This part joins a turntable's spindle to its platter and carries the ring that moves the chuck's jaws. Heights count from the face that it stands on.

- Spindle: 24.97 mm diameter, reaching up 26 mm, with a key 8 mm wide that stands 3 mm proud from height 2 to 22.
- Platter: underside at 26 mm, with a central recess 40 mm across and 3.3 mm deep. Three M6 screws come down through it on a 32 mm radius, at 60, 180 and 300 degrees from the key. A central screw pulls the platter down toward the spindle.
- Chuck ring: 50 mm bore, 11 mm thick, standing on the same face. It must turn by hand and not lift.
- Jaw slides: they come within 43 mm of the axis, above height 16.

The motor peaks at 20 N m. Make 120 a year.

Everything here is round about one axis, so the hub is turned from C45 bar, then broached, drilled, tapped and blackened.

The foot is a 49.92 mm journal, 11.2 mm high. The ring therefore turns with 0.2 mm of end play, under a 56 mm neck that overlaps its bore by 3 mm all round. Above, an 82 mm flange takes the three M6 threads in 9 mm of steel and clears the jaw slides by 2 mm. A 39.92 mm pilot, 3 mm high, centres the platter without touching the bottom of its recess.

The 8 mm keyway runs the full 29 mm, so a broach can pass through. At 20 N m the key pushes with 1,600 N. Its straight 12 mm, bearing over 3 mm of height, gives 44 MPa, which is low for C45.

CAD program (FreeCAD, mm):

```python
"""Hub."""

import math
import FreeCAD as App
import Part
from FreeCAD import Vector

Z = Vector(0, 0, 1)


def polar(r, angle, z=0):
    return Vector(r * math.cos(math.radians(angle)), r * math.sin(math.radians(angle)), z)


def block(x, y, z):
    """A block between limits in x, y and z."""
    return Part.makeBox(abs(x[1] - x[0]), abs(y[1] - y[0]), abs(z[1] - z[0]), Vector(min(x), min(y), min(z)))


def both(size):
    return (-size / 2, size / 2)


def boss(spots, way, d, length):
    return [Part.makeCylinder(d / 2, length, spot, way) for spot in spots]


def turned(profile):
    """A profile of (diameter, z), revolved about Z."""
    points = [Vector(d / 2, 0, z) for d, z in profile]
    return Part.Face(Part.makePolygon(points + points[:1])).revolve(Vector(0, 0, 0), Z, 360)


TABLE_TOP = 750
TOP_T = 10
FRAME_TOP = TABLE_TOP - TOP_T
BEARING_BORE = 25
HOUSING_UP = 12
SPINDLE_Z = FRAME_TOP + HOUSING_UP
COLLAR_T = 7
HUB_KEY = (8, 7, 20, 4)
SLINGER_T = 3
HUB_Z = SPINDLE_Z + COLLAR_T + SLINGER_T
PLATTER_T = 10
PLATTER_TOP = 798
PILOT_D = 40
PILOT_H = 3
PLATTER_Z = PLATTER_TOP - PLATTER_T
HUB_H, HUB_JOURNAL, HUB_NECK, HUB_FLANGE_D, HUB_FLANGE_T = PLATTER_Z - HUB_Z, 50, 58, 82, 9
JAW_ANGLES = (0, 120, 240)
PLATTER_SCREWS = [polar(32, a + 60, HUB_H) for a in JAW_ANGLES]
HUB_HOLES = boss(PLATTER_SCREWS, -Z, 6, HUB_FLANGE_T)
RING_T = 11
HUB_OUTSIDE = [(HUB_JOURNAL - 1, 0), (HUB_JOURNAL - 0.08, 0.5), (HUB_JOURNAL - 0.08, RING_T + 0.2), (HUB_NECK - 2, RING_T + 0.2), (HUB_NECK - 2, HUB_H - HUB_FLANGE_T), (HUB_FLANGE_D, HUB_H - HUB_FLANGE_T),
               (HUB_FLANGE_D, HUB_H), (PILOT_D - 0.08, HUB_H), (PILOT_D - 0.08, HUB_H + PILOT_H - 0.5), (PILOT_D - 1, HUB_H + PILOT_H)]
HUB_INSIDE = [(BEARING_BORE + 2, 0), (BEARING_BORE, 1), (BEARING_BORE, HUB_H + PILOT_H)]
HUB_KEYWAY = BEARING_BORE / 2 + 3.3

hub = turned(HUB_OUTSIDE + HUB_INSIDE[::-1])
hub = hub.cut(block((0, HUB_KEYWAY), both(HUB_KEY[0]), (0, HUB_H + PILOT_H)))
hub = hub.cut(HUB_HOLES)

result = hub.removeSplitter()
Part.show(result)
```
